Four batteries stand in a row across a mower's nose, in a sheet pan. Two supports, 380 mm apart, hold the pan above and ahead of the frame.

Measured from the row's centreline, plus to the rear, and up from the tray that the supports stand on:

- The pan's underside is 72.5 mm up. The batteries are 99 mm wide, centred on the line.
- The tray begins at +18. A stiff cross tube backs it from +14 to +54.
- The fuel tank's front is at +82.
- A bar of the hood passes beneath the pan; its nearest corners are at (-16, 49) and (+11, 36). Keep at least 5 mm away.
- Batteries and pan weigh 19 kg. Allow 280 N down on each support over bumps, and 60 N sideways on a bank.
- Each support is welded to the tray and to the pan, and painted black.
- Outdoors; 600 needed a year.

The pan sits ahead of the only stiff place to stand, with a bar in between, so the support has to be a bracket that reaches forward over the bar. A flat plate does this in one laser-cut piece of 4 mm S235.

Its foot runs from +22 to +74, over the cross tube and short of the tank. The top edge is 99 mm long and lies under the full width of the batteries. The underside slopes up to the front and passes about 8 mm over the bar's upper corner.

Where the nose leaves the foot the plate is 26 mm deep. Some 200 N acts 36 mm ahead of it: 7.2 N m, or 16 MPa. Sideways force decides the thickness. Only the foot's front 32 mm stand over the cross tube; the other 20 mm have just the tray's sheet under them and are not counted. 60 N × 72.5 mm on 32 × 4 mm gives 51 MPa, well below the 235 MPa at which S235 yields. The inner corner has a radius of 8 mm to spread the stress.

The model, in CadQuery:

```python
"""Pan cheek. Stands on the tank's tray over the front cross rail, and reaches forward above the hood's bar.

x runs to the rear and z up. The batteries' centreline is at x = -474, and the top of the tray at z = 19.5.
"""

import cadquery as cq

RAIL_TOP = 18
TRAY_T = 1.5
BATTERY = (99, 151, 100)
BATTERY_X = -474
PAN_Z = 92
PAN_CHEEK_T = 4
PAN_CHEEK_X = (-452, -400)

(toe, heel), foot, half = PAN_CHEEK_X, RAIL_TOP + TRAY_T, BATTERY[0] / 2
cheek = (
    cq.Workplane("XZ")
    .polyline([
        (toe, foot),
        (heel, foot),
        (BATTERY_X + half, PAN_Z),
        (BATTERY_X - half, PAN_Z),
        (BATTERY_X - half, PAN_Z - 6),
        (toe, PAN_Z - 26),
    ])
    .close()
    .extrude(PAN_CHEEK_T / 2, both=True)
    .edges(cq.selectors.NearestToPointSelector((BATTERY_X - half, 0, PAN_Z - 6)))
    .fillet(2)
    .edges(cq.selectors.NearestToPointSelector((toe, 0, PAN_Z - 26)))
    .fillet(8)
)

result = cheek
```
